At the mouth of a telescopic boom, a plastic wear pad 56 mm wide lies inside each of the four walls, and this part stops the sliding inner tube from dragging the pad out or sideways. Taking the wall's inner face at the tube's end as datum, the pad and its 1.5 mm shim reach 6.7 mm inward (the fitter may choose a shim of 0.5 to 3 mm) and run on 16 mm past the tube's end at the pad's full width; a rib on the pad rises 6.5 mm into the wall's thickness just outside the tube's end, and a collar's face, 8 mm further out along the boom, has two M6 threads 34 mm apart and 17 mm above the datum, and ends 26 mm above it. Friction pulls with up to 4.6 kN, brackets on the inner tube stop 35 mm from the tube's end, pads are changed on site, and 800 parts are needed a year.

The keeper has to block the pad's rib and still come off with one hex key. It is a flat 8 mm plate of S355, laser-cut, zinc plated and held by two M6 screws.

Its lower edge sits 0.5 mm above the wall's inner face. It therefore stands in front of the rib while the pad's nose passes beneath. Two 8 mm ears reach down beside the nose with 0.4 mm of play a side and stop sideways drift. They end 2 mm short of the pad's sliding face, or 1 mm with the thinnest shim, so the pad can wear before steel touches the tube.

The 4.6 kN acts about 13.5 mm below the screws. That bends the plate with 62 N m, or 98 MPa across the screw holes. The top edge is level with the collar, and the screw heads still clear the brackets by 13 mm.

CAD program (CadQuery, mm):

```python
"""Pad keeper. The origin is level with the wall's inner face, but on the collar's face, 8 mm outside the tube's end; y points out along the boom, z into the wall."""

import cadquery as cq

SHIM_T = 1.5  # nominal; the fitter takes 0.5 to 3 to suit the tubes and weldments
BOOM_WALL = 8
COLLAR_RIM = 18
PAD_T = 5.2
PAD_W = 56
PAD_SCREW_UP = 17
PAD_SCREW_PITCH = 34
KEEPER_T = 8


def both_sides(half):
    """An outline that is symmetric about its upright axis, from its right half."""
    return [*half, *[(-x, y) for x, y in reversed(half)]]


gap = PAD_W / 2 + 0.4
result = (
    cq.Workplane("XZ")
    .polyline(both_sides([(gap, 0.5), (gap, 2 - PAD_T - SHIM_T), (gap + KEEPER_T, 2 - PAD_T - SHIM_T), (gap + KEEPER_T, BOOM_WALL + COLLAR_RIM)]))
    .close()
    .pushPoints([(s * PAD_SCREW_PITCH / 2, PAD_SCREW_UP) for s in (-1, 1)])
    .circle(6.6 / 2)
    .extrude(-KEEPER_T)
    .edges("|Y and <Z")
    .edges("<X or >X")
    .fillet(2)
    .edges("|Y and >Z")
    .fillet(4)
)
```
